Between the two jaws of a pneumatic gripper the drive is open at the top, and this part keeps chips out of it. The gripper is rated IP 40, which gives no protection against liquid, so the cover need not seal out coolant, only stand a stray splash. It lies on a ledge at Z 64.8 mm in a recess of 25 x 27.7 mm with 3.85 mm corners, over a channel about 15 mm wide, and is held at four M2.5 threads, 17 mm apart along the jaw travel and 20 mm across. Under it the moving jaws reach Z 64.5 and the drive Z 64.3, and above it the fingers may sweep at Z 67; it carries no load beyond knocks from chips, and 1,500 are used a year.

Everything that moves stays below the ledge, so a flat plate is enough. I laser-cut it from brushed 304 sheet, which stands coolant, and then drill and countersink the four holes in a jig.

It is 24.5 x 27.2 mm with 3.6 mm corners, which leaves 0.25 mm all round in the recess: it drops in without fitting, and the gap is too narrow for most chips. Where the channel runs out under its two ends, 0.3 mm stays open above the jaws: that stops most chips too, but coolant can run in and wash out the drive's grease, so the gripper must be kept out of the spray. At 2 mm thick its top is at Z = 66.8, still under the fingers.

That thickness also takes the whole countersink. It is 5.6 mm wide at the top and 1.45 mm deep, so the M2.5 heads lie flush and the fingers have nothing to catch on.

The part in CadQuery (millimetres):

```python
"""Top cover. Brushed plate over the drive. Its underside is z = 0 here, and lies on the ledge at Z 64.8."""

import cadquery as cq

COVER_L = 24.5
COVER_W = 27.2
COVER_R = 3.6
COVER_T = 2
COVER_SCREW_X = 8.5
COVER_SCREW_Y = 10
COVER_HOLE = 2.7
COVER_SINK = 5.6
CORNERS = [(1, 1), (-1, 1), (-1, -1), (1, -1)]
COVER_SCREWS = [(sx * COVER_SCREW_X, sy * COVER_SCREW_Y) for sx, sy in CORNERS]


cover = (
    cq.Workplane("XY")
    .rect(COVER_L, COVER_W)
    .extrude(COVER_T)
    .edges("|Z")
    .fillet(COVER_R)
    .faces(">Z")
    .workplane(origin=(0, 0, COVER_T))
    .pushPoints(COVER_SCREWS)
    .cskHole(COVER_HOLE, COVER_SINK, 90)
)

result = cover
```
